A toy aircraft is switched on, and stopped in an emergency, by pressing this part, which sits flush in the lid and works a switch on the board below. Taking the lid's top at the centre of its 9.2 mm hole as datum, the ABS lid is 1.0 mm thick, and two pegs, 1.5 mm thick and 1.6 mm long, hang from its underside 15 and 18.5 mm toward the nose. The switch's 3 mm plunger ends 3.7 mm below the datum and needs 3 N over 1.0 mm of travel, while another board lies 5.2 mm down, under the space toward the nose; 200,000 are needed a year, for dry indoor use.

The part must move 1 mm, return by itself and never fall out, so cap, spring and fixing are one ABS moulding, glued to the ABS lid on its two pegs.

The cap is 8.3 mm across, leaving a 0.45 mm slit in the hole; only over the arm does it reach 0.25 mm further out, leaving 0.2 mm. A stem, 2 mm thick at the top, reaches down to the plunger without a gap.

The spring is an arm 4 mm wide and 1.0 mm thick. It lies 0.3 mm below the lid, and only its glued foot is thickened to touch. From the foot to the stem is 13.2 mm, of which 9 mm bends. Pressing it 1 mm takes about 1 N besides the switch's 3 N, and stresses the root to 1 N x 13.2 mm / 0.67 mm³ = 20 MPa, about half of what ABS bears.

A power sign is sunk 0.15 mm into the top, so it needs no printing.

CAD program (CadQuery, mm):

```python
"""Button. The lid's top, at the centre of its hole, is x = y = 0, z = 26; the nose is toward -y."""

import math
import cadquery as cq

THIN = 1.0
PLAY = 0.2
TOP = 26
BUTTON_D, BUTTON_SLIT, BUTTON_NECK = 9.2, 0.45, 4
BUTTON_ROOT = -13
BUTTON_PEGS = (-15, -18.5)
PEG_D = 1.5
PLUNGER_H = 4.3
BOARD_T = 0.8
BOARD_Z = 17.2
BOARD_TOP = BOARD_Z + BOARD_T


def level(z):
    return cq.Workplane("XY", origin=(0, 0, z))


def block(xs, ys, z0, z1):
    """A rib, pad or pocket between two x and two y, from z0 to z1."""
    return (
        level(z0)
        .center(sum(xs) / 2, sum(ys) / 2)
        .rect(abs(xs[1] - xs[0]), abs(ys[1] - ys[0]))
        .extrude(z1 - z0)
    )


def about(middle, width):
    return middle - width / 2, middle + width / 2


ROOF = TOP - THIN


def make_button():
    """A cap on a spring arm, with a power sign on top and a stem down to the switch."""
    arm_top, tail = ROOF - 0.3, BUTTON_PEGS[1] - 2
    neck = about(0, BUTTON_NECK)

    nose = (
        level(arm_top)
        .circle(BUTTON_D / 2 - PLAY)
        .extrude(TOP - arm_top)
        .intersect(block(neck, (-BUTTON_D, 0), arm_top, TOP))
    )
    button = (
        level(arm_top)
        .circle(BUTTON_D / 2 - BUTTON_SLIT)
        .extrude(TOP - arm_top)
        .union(nose)
        .union(block(neck, (tail, -2), arm_top, arm_top - THIN))
        .union(block(neck, (tail, BUTTON_ROOT - 0.2), arm_top, ROOF))
    )

    pegs = (
        level(arm_top - THIN)
        .pushPoints([(0, y) for y in BUTTON_PEGS])
        .circle((PEG_D + 0.1) / 2)
        .extrude(ROOF - arm_top + THIN)
    )
    sign = (
        level(TOP)
        .circle(BUTTON_D / 4 + 0.2)
        .circle(BUTTON_D / 4 - 0.3)
        .extrude(-0.15)
        .cut(block(about(0, 2.2), (-BUTTON_D, 0), TOP, TOP - 0.15))
        .union(block(about(0, 0.5), about(-1, 3), TOP, TOP - 0.15))
    )

    high = ROOF - BOARD_TOP - PLUNGER_H
    stem = cq.Solid.makeCone(
        1, 1 - high * math.tan(math.radians(2)), high, cq.Vector(0, 0, ROOF), cq.Vector(0, 0, -1)
    )
    return button.cut(pegs).cut(sign).union(cq.Workplane(obj=stem))


result = make_button()
```
